We need one pinion for three small gear motors in a cleaning robot: two drive wheels and a side brush. That makes 300,000 a year.

It sits on a knurled 2 mm motor shaft and drives an acetal gear of 36 teeth, module 0.5, 20° pressure angle, profile shift −0.3, face 2.4 mm. The centre distance is 12.25 mm. Measured from the motor's face, that gear lies at 2.3 to 4.7 mm in the wheel drives and at 4.1 to 6.5 mm in the brush drive. The shaft ends at 8 and 9 mm; the motor's boss is 1.2 mm high. In the wheel drives the case's floor lies at 2 mm, with a 6.5 mm hole round the boss.

Steady torque is 3.5 mN m at 5,600 rpm, with peaks of 14 mN m. It runs in grease inside a closed case and should be quiet.

The centre distance fixes the count: 2 × 12.25 / 0.5 − 36 = 13 teeth. An unshifted 13-tooth pinion would be undercut. It takes a shift of about (17 − 13) / 17 = 0.24 to avoid that; I use +0.3, which also matches the wheel's −0.3 and keeps the centre distance.

At 14 mN m the tooth force is 14 / 3.25 = 4.3 N. Over the 2.4 mm of shared face that is about 12 MPa at the root, so moulded PA6 is enough. Nylon on acetal also wears less than either on itself.

The face is 3.4 mm, 1 mm wider than the gear, so both drives can set it with some overlap on each side. The bore is 1.92 mm and grips the knurl by 0.08; 1.8 mm of material remains between bore and tooth root. The teeth have no draft, and being this short they still leave the mould. The pin gate sits on the end face.

The model, in CadQuery:

```python
"""Motor pinion. z = 0 is its end toward the motor, 2.1 mm from the motor's face in the wheel drives and 3.8 mm in the brush drive."""

import math
import cadquery as cq

PRESS = 0.08
FINE = 0.5
PINION = 13
SHIFT, BACKLASH = 0.3, 0.15
PINION_FACE = 3.4


def polar(radius, angle):
    return radius * math.cos(math.radians(angle)), radius * math.sin(math.radians(angle))


def gear_outline(module, teeth, shift):
    """Involute teeth of 20 degrees, one of them on +x; each flank is an arc through two points of the involute and a foot, which here lies inside the base circle."""
    pressure = math.radians(20)
    pitch = module * teeth / 2
    base, tip, root = pitch * math.cos(pressure), pitch + module * (0.95 + shift), pitch - module * (1.25 - shift)

    def half_angle(r):
        roll = math.acos(min(base / r, 1))
        on_pitch = (math.pi / 2 + 2 * shift * math.tan(pressure) - BACKLASH) / teeth
        return math.degrees(on_pitch + math.tan(pressure) - pressure - math.tan(roll) + roll)

    radii = (root, (max(base, root) + tip) / 2, tip)
    outline = cq.Workplane("XY")
    for k in range(teeth):
        middle = 360 * k / teeth
        rising = [polar(r, middle - half_angle(r)) for r in radii]
        falling = [polar(r, middle + half_angle(r)) for r in reversed(radii)]
        outline = outline.lineTo(*rising[0]) if k else outline.moveTo(*rising[0])
        outline = outline.threePointArc(*rising[1:]).lineTo(*falling[0]).threePointArc(*falling[1:])
    return outline.close()


def make_motor_pinion():
    return (
        gear_outline(FINE, PINION, SHIFT)
        .moveTo(0, 0)
        .circle((2 - PRESS) / 2)
        .extrude(PINION_FACE)
    )


result = make_motor_pinion()
```
